Two uprights carry the load plate of a small transport robot. Design one; both are the same.

Datum: the top of the steel beam on which it stands, at the upright's axis.
- Beam: 30 mm wide and 30 mm deep, with a 9 mm bore right through for a screw from below.
- Lid: a 32.5 mm hole round the axis, through which the upright passes.
- Load plate: its underside is a flat tube wall, 2 mm thick, 204 mm above the beam, with a 6.6 mm hole for a screw from above.

At worst it bears 800 N downward, because the load overhangs in front and a steel tie post, 106 mm behind the two uprights, holds the plate down to the frame. A person leaning on the plate adds 150 N sideways in any direction, 217 mm above the beam. It is in plain view and shouldn't need paint. We build 400 a year.

Sideways bending governs: 150 N × 217 mm = 33 N m at the foot. The 800 N downward is only about 2 MPa. The overhang itself hardly bends the uprights, since the tie post takes its moment as a pull.

A stock round profile in 6063-T6, 30 mm across, covers this. It fills the beam's width, passes the lid with 1.25 mm all round, and needs only sawing, facing, drilling and tapping before it is anodised black. Even with its four 6 mm slots the section modulus is about 1,560 mm³, so bending gives about 21 MPa, far below yield.

It is faced to 204 mm, since both uprights must be equally long for the plate to sit level.

The profile's 5 mm core hole is already the tapping size for M6, so the top is simply tapped 20 mm deep. The foot takes the larger moment and gets M8, also 20 mm deep, after drilling out to 6.8 mm. Both threads are deep because aluminium strips more easily than the steel screws.

The model, in build123d:

```python
"""Post."""

import math
from build123d import *

PLATE_Z = 360
SKIN_T = 2
TUBE = 25
PLATE_UNDER = PLATE_Z - SKIN_T - TUBE
POST_D = 30
POST_SLOT = 6
POST_TAP = 20
BRIDGE_T = 3
BEAM = 30
CASTOR_H = 96
SHELF_Z = CASTOR_H + BRIDGE_T
POST_Z = SHELF_Z + BEAM
POST_L = PLATE_UNDER - POST_Z
PITCH = {2: 0.4, 3: 0.5, 4: 0.7, 5: 0.8, 6: 1, 8: 1.25}
DOWN = (Align.CENTER, Align.CENTER, Align.MAX)
CUT = Mode.SUBTRACT
ABOVE = (0, 0, 1)


def level(z):
    return Plane.XY.offset(z)


def drill(face, points, diameter, depth):
    with Locations(face), Locations(*points):
        Cylinder(diameter / 2, depth, align=DOWN, mode=CUT)


def tap(face, points, thread, depth, drilled):
    """A blind tapped hole: the thread at its major diameter, then the tap drill with its point."""
    core = round(thread - PITCH[thread] + 0.01, 1) / 2
    drill(face, points, thread, depth)
    drill(face, points, 2 * core, drilled)
    with Locations(face.offset(-drilled)), Locations(*points):
        Cone(0, core, core * math.tan(math.radians(31)), align=DOWN, mode=CUT)


def post_section():
    with BuildSketch() as section:
        Circle(POST_D / 2)
        with PolarLocations(POST_D / 2, 4, 0):
            Rectangle(2 * 4, POST_SLOT, mode=CUT)
        with PolarLocations(POST_D / 2 - 5.5, 4, 0):
            RectangleRounded(5, POST_SLOT + 4, 1, mode=CUT)
        Circle(2.5, mode=CUT)
    return section.sketch


with BuildPart() as post:
    extrude(post_section(), amount=POST_L, dir=ABOVE)
    drill(level(POST_L), [(0, 0)], 6, POST_TAP)  # M6
    tap(Plane.XY.reverse(), [(0, 0)], 8, POST_TAP, POST_TAP + 4)

result = post.part
```
